A shuttle pushes cartridge cases along a flat ramp. Two guides, one at each side of its lane, must steer it and hold it down. Datum: the lane's centreline and the ramp's top.

- Lane: 16 mm wide and 68 mm long.
- Shuttle: 15.6 mm wide, with a tongue along each side that reaches 9.8 mm from the centreline and is 2.0 mm high.
- Fixing: M3 cap screws (5.5 mm heads), 12.8 mm from the centreline and 19 mm either side of mid-length.
- Cases up to 13.5 mm across drop into the lane from above and mustn't catch.
- A flat gate, 1.5 mm thick, sweeps over the guide at a height of 6 mm and stops against the head of one of the guide's screws. Another slider passes 17.7 mm from the centreline.
- Side force up to 2 N, dry running.
- 1,600 a year.

Both guides can be one part if it is symmetrical end for end: turned round, it serves the other side. It is milled from acetal, on which the shuttle slides dry.

The block is 68 × 9 × 5.2 mm, from 8 to 17 mm off the centreline. That clears the outer slider by 0.7 mm and the gate by 0.8 mm.

A rebate, 2 mm wide and 2.2 mm high, runs along the foot of the inner face. It takes the shuttle's tongue with 0.2 mm of play at the side and above, and the lip over it stops the shuttle from lifting.

The upper inner edge has a 2 mm chamfer, which widens the lane's top to 20 mm and leads a dropping case in. The chamfer ends 10 mm from the centreline, just short of the screw heads, so they bear on a flat face. The screw holes are 3.4 mm.

The model, in CadQuery:

```python
"""Rail."""

import cadquery as cq

M3_CLEAR = 3.4
DROP_AT = (86, 9)  # a corner of the ramp, (x, y); the guides end at its x
LANE_W, RAIL_X, RAIL_W, RAIL_H, REBATE, RAIL_LEAD = 16, (18, DROP_AT[0]), 9, 5.2, (2, 2.2), 2
RAIL_SCREWS_X, RAIL_SCREW_Y = (33, 71), 12.8


def make_rail():
    """Its origin is the middle of the lane; turned end for end, it serves on the other side. Its chamfer leads a dropping case in."""
    middle, length, inner = sum(RAIL_X) / 2, RAIL_X[1] - RAIL_X[0], LANE_W / 2
    lane_side = cq.Workplane("XY", origin=(0, inner, 0))
    rebate = lane_side.box(length, *REBATE, centered=(True, False, False))
    screws = (
        cq.Workplane("XY")
        .pushPoints([(x - middle, RAIL_SCREW_Y) for x in RAIL_SCREWS_X])
        .circle(M3_CLEAR / 2)
        .extrude(RAIL_H)
    )
    return (
        cq.Workplane("XY", origin=(0, inner, 0))
        .box(length, RAIL_W, RAIL_H, centered=(True, False, False))
        .edges(">Z and <Y")
        .chamfer(RAIL_LEAD)
        .cut(rebate)
        .cut(screws)
    )


result = make_rail()
```
